- Carries two battery packs low in a spherical buoy, and an electronics deck above them.
- Datum: buoy's axis, with z 0 at four hull bosses; angles from +x.
- Bosses: M3 at (58, 5), (47, −35), (−52, 27), (−58, −5).
- Hull wall: radius 73 mm at z 0, 77 mm at z 5.
- A 14 mm probe well rises on the axis to z 11; its cable leaves between the packs.
- Packs: 67 × 55.3 × 18.7 mm, 152 g each, centred at x −2, y ±35.5. Their leads leave at the −x end, 14 mm above the pack's underside. Foam on the upper deck presses them down.
- Upper deck: underside at z 27, 4 mm thick. M3 screws on a 70 mm radius at 0°, 80°, 170°, 256°; 6 mm locating holes at 88° and 264°.
- Dry, −20 to 45 °C, rolling 15° each way.
- Two a year.

Everything here rises from one flat floor, which suits filament printing with the posts up and no supports. PETG is enough for 304 g of cells in a dry hull.

- **Floor:** 151 mm across and 5 mm thick. A 4 mm bevel underneath follows the hull, 0.8 mm clear at its closest.
- **Centre:** a 16 mm hole passes the probe's well.
- **Tray:** 2 mm walls leave 0.5 mm of play round the packs. They are 11 mm high, so the leads pass over them at 14 mm. Two spacers keep the packs apart and leave the middle free for the well and cable.
- **Posts:** four, rising to z 27, long in the direction of the rim. Each has a hole for a heat-set insert. Two also carry a 5 mm pin for the deck's 6 mm holes.
- **Screws:** the uneven pattern lets the platform fit the hull one way only.

The part in build123d (millimetres):

```python
"""Battery platform."""

import math
from build123d import *

LEAD_IN = 0.5
DECK_HOLE_DEPTH = 7.5
CLEARANCE_M3 = 3.8
CELL_D = 18.7  # over the sleeve
CELL_PITCH = 18.3
CELLS_A_PACK = 3
PACK_L = 67
PACK_X = -2  # trims the buoy upright
PACK_YS = (-35.5, 35.5)
PACK_W = (CELLS_A_PACK - 1) * CELL_PITCH + CELL_D
PLATFORM_Z = -62
PLATFORM_T = 5
PLATFORM_R = 75.5
PLATFORM_BEVEL = 4
PLATFORM_SCREWS = ((58, 5), (47, -35), (-52, 27), (-58, -5))  # uneven, so that it fits one way only
POST_D = 8
POST_CIRCLE_R = 70
POST_AZIMUTHS = (0, 80, 170, 256)  # no two stand opposite, so the carrier takes both pins one way only
POST_SPAN = 8  # degrees from a post's screw to its other end
PIN_D = 5
WELL_HOLE_D = 16
TRAY_PLAY = 0.5
TRAY_WALL = 2
TRAY_H = 11
SPACER_L = 10
SPACER_PITCH = 44
CARRIER_Z = -35
CARRIER_T = 4
ON_BASE = (Align.CENTER, Align.CENTER, Align.MIN)


def polar(radius, azimuth, z=0):
    return Vector(radius * math.cos(math.radians(azimuth)), radius * math.sin(math.radians(azimuth)), z)


POSTS = [tuple(polar(POST_CIRCLE_R, azimuth))[:2] for azimuth in POST_AZIMUTHS]
POST_ENDS = [tuple(polar(POST_CIRCLE_R, azimuth + POST_SPAN))[:2] for azimuth in POST_AZIMUTHS]
PINS = POST_ENDS[1::2]


def insert_d(thread_d):
    return thread_d + 1


post_top = CARRIER_Z - PLATFORM_Z
with BuildPart() as platform:
    Cylinder(PLATFORM_R, PLATFORM_T, align=ON_BASE)
    chamfer(platform.edges().sort_by(Axis.Z)[0], PLATFORM_BEVEL)
    # Tray round the two packs, and spacers that keep room for the probe's well and its cable between them
    length, width = PACK_L + 2 * TRAY_PLAY, PACK_YS[1] - PACK_YS[0] + PACK_W + 2 * TRAY_PLAY
    with BuildSketch(Plane.XY.offset(PLATFORM_T)):
        with Locations((PACK_X, 0)):
            RectangleRounded(length + 2 * TRAY_WALL, width + 2 * TRAY_WALL, TRAY_WALL)
            Rectangle(length, width, mode=Mode.SUBTRACT)
            with GridLocations(SPACER_PITCH, 0, 2, 1):
                Rectangle(SPACER_L, width - 2 * PACK_W - 4 * TRAY_PLAY)
    extrude(amount=TRAY_H)
    chamfer(platform.edges().group_by(Axis.Z)[-1], LEAD_IN)
    # Posts under the carrier, long in the way of the rim; two carry its locating pins
    with BuildSketch(Plane.XY.offset(PLATFORM_T)):
        for post, end in zip(POSTS, POST_ENDS):
            SlotCenterPoint((Vector(post) + Vector(end)) / 2, end, POST_D)
    extrude(amount=post_top - PLATFORM_T)
    with Locations(*[(x, y, post_top) for x, y in PINS]):
        Cylinder(PIN_D / 2, CARRIER_T, align=ON_BASE)
    chamfer(platform.edges().group_by(Axis.Z)[-1], LEAD_IN)
    with Locations(*[(x, y, post_top) for x, y in POSTS]):
        Hole(insert_d(3) / 2, DECK_HOLE_DEPTH)
    with Locations(*PLATFORM_SCREWS):
        Hole(CLEARANCE_M3 / 2)
    Hole(WELL_HOLE_D / 2)

result = platform.part
```
